An air muscle leaves a corner of a truss through a round port and loops outside to the next corner. A small part at the port has to anchor it.
- Port: 7.5 mm bore with a 0.3 mm chamfer, in a flat facet that reaches 4.3 mm from the port's axis on one side, 4.9 mm on another and further elsewhere.
- Muscle: silicone tube in a braid, 5 mm at rest. Under 0.4 MPa it swells to 9 mm wherever it is free, and pulls with up to 42 N.
- The anchor must stay where it was set along the muscle when the air is off, and must not cut the braid.
- It has to stay centred on the port with no fastener.
- It is fitted by hand, before the muscle's ends are closed.
- 40 a year.

The muscle can do the anchoring itself. If a hole is too small for it to swell in, it bulges on both sides and can't pull through. I make the hole 4.6 mm, which also pinches the 5 mm muscle at rest, so the ring stays put when vented.

A flange 10.5 mm across and 2.6 mm thick rests on the facet and overhangs its nearest edge by about 0.9 mm. Outside the port's chamfer it bears on about 30 mm², so 42 N gives 1.4 MPa. A spigot of 7.1 mm, 1.6 mm long, centres it in the port with 0.4 mm of play. Both mouths of the hole have a 0.3 mm chamfer for the braid. The inner one, at the spigot's end, needs it as much as the outer, for the muscle bulges against that too, and a sharp corner there can cut the braid; 0.65 mm of flat is left on the spigot's end.

PLA is strong enough. The ring is printed solid with the flange on the bed and the spigot upward, in 0.1 mm layers, and needs no support.

The part in build123d (millimetres):

```python
"""Stopper ring."""

from build123d import *

PORT_D = 7.5
RING_D = 10.5
RING_T = 2.6
RING_HOLE = 4.6  # it pinches the 5 mm muscle, and so stays where it is set when that is vented
RING_EDGE = 0.3  # also at both mouths of the hole, so that they don't cut the braid
SPIGOT_PLAY = 0.4
SPIGOT_L = 1.6
ALONG_Z = (Align.CENTER, Align.CENTER, Align.MIN)
thickness = RING_T
d = RING_D
seat_d = PORT_D

with BuildPart() as part:
    Cylinder(d / 2, thickness, align=ALONG_Z)
    with BuildSketch():
        Circle((seat_d - SPIGOT_PLAY) / 2)
    extrude(amount=-SPIGOT_L)
    Hole(RING_HOLE / 2)
    chamfer(part.faces().sort_by(Axis.Z)[0].edges(), RING_EDGE)
    chamfer(part.faces().sort_by(Axis.Z)[-1].edges(), RING_EDGE)

result = part.part
```
